Please design the plate that closes the rear port of a robot's dry head and takes its supplies through the wall.

The port is a 226 mm bore, 97 deep, in a 317.5 mm square face, with eight M6 threads on a 264 mm circle. These fittings screw in from outside, each with its own face seal and a 12 mm thread:
- motor power, M25, 35 mm across
- control, M12, 22 across
- data, M16, 26 across
- air regulator, M16, 48 across
- relief valve, M16, 24 across

Divers plug the first three by hand. A fuse holder, 72 by 22 by 20 mm, sits inside on two M4 screws 62 apart, through ears 5 thick.

Inside pressure is up to 35 kPa over the water. If someone lowers the head without air, 120 kPa presses inward. Two a year, fresh water.

Pressure and hand room decide this plate. It is a 290 mm disc of 6061-T6, 9 thick, turned from both ends and then drilled.

As a plain disc on a 113 mm radius, the plate sees 1.24 × 0.12 × (113/9)² = 23 MPa without air inside. Even tripled at a hole edge, that is well within the alloy. In normal use at most 35 kPa pushes outward, with 1.4 kN, or 175 N on each of eight screws.

A 225.9 mm spigot, 10 deep, centres the plate and carries an O-ring groove, so the seal does not depend on screw tension.

The three sockets lie in an arc in the lower half, with at least 20 mm between their flanges for fingers. The air fittings are above.

The fuse holder's M4 holes are blind and drilled flat, 7.6 deep in all. That keeps 1.4 mm of pressure wall under them.

The model, in CadQuery:

```python
"""Connector plate."""

import cadquery as cq

EDGE = 0.5  # lead-in on turned edges
FIT = 0.025  # taken twice off the spigot's radius, for 0.05 of radial play in the port
GROOVE_W = 2.8
GROOVE_D = 1.5
PITCH = {3: 0.5, 4: 0.7, 5: 0.8, 6: 1, 8: 1.25, 10: 1.5, 12: 1.75, 16: 2, 25: 1.5}
CLEARANCE = {3: 3.4, 4: 4.5, 5: 5.5, 6: 6.6, 8: 9, 10: 11}
PORT_R = 113
PORT_PCD = 264
COVER_R = 145
COVER_T = 9
SOCKETS = [(-45, -40), (0, -60), (45, -40)]
SOCKET_THREADS = {"Motor power socket": 25, "Control socket": 12, "Data socket": 16}  # three sizes, so that no plug fits another's socket
AIR_PORTS = [(-40, 40), (40, 40)]  # regulator and relief valve
FUSE_L = 72
FLANGE_BACK = -10


def tap(body, plane, points, size, depth):
    """A blind thread, drilled two pitches deeper."""
    drilled = round(size - PITCH[size] + 0.01, 1)
    return (
        body.copyWorkplane(plane)
        .pushPoints(points)
        .circle(size / 2)
        .cutBlind(depth)
        .copyWorkplane(plane)
        .pushPoints(points)
        .circle(drilled / 2)
        .cutBlind(depth + 2 * PITCH[size])
    )


FUSE_SCREWS = [(side * (FUSE_L / 2 - 5), 0) for side in (-1, 1)]
SPIGOT_R = PORT_R - 2 * FIT
PORT_SPIGOT = [
    (SPIGOT_R - EDGE, FLANGE_BACK),
    (SPIGOT_R, FLANGE_BACK + EDGE),
    (SPIGOT_R, -7),
    (SPIGOT_R - GROOVE_D, -7),
    (SPIGOT_R - GROOVE_D, -7 + GROOVE_W),
    (SPIGOT_R, -7 + GROOVE_W),
    (SPIGOT_R, 0),
]
BLANK_COVER = [
    (0, 0),
    (PORT_R - 8, 0),
    (PORT_R - 8, FLANGE_BACK + EDGE),
    (PORT_R - 8 + EDGE, FLANGE_BACK),
    *PORT_SPIGOT,
    (COVER_R - EDGE, 0),
    (COVER_R, EDGE),
    (COVER_R, COVER_T - 2),
    (COVER_R - 2, COVER_T),
    (0, COVER_T),
]

back = cq.Workplane("XY")
front = cq.Workplane("XY", origin=(0, 0, COVER_T))

plate = cq.Workplane("XZ").polyline(BLANK_COVER).close().revolve(360, (0, 0, 0), (0, 1, 0))
plate = plate.copyWorkplane(front).polarArray(PORT_PCD / 2, 180 / 8, 360, 8).hole(CLEARANCE[6])
for point, size in zip(SOCKETS + AIR_PORTS, [*SOCKET_THREADS.values(), 16, 16]):
    plate = plate.copyWorkplane(front).pushPoints([point]).hole(size)
plate = tap(plate, back, FUSE_SCREWS, 4, 6.2)

result = plate
```
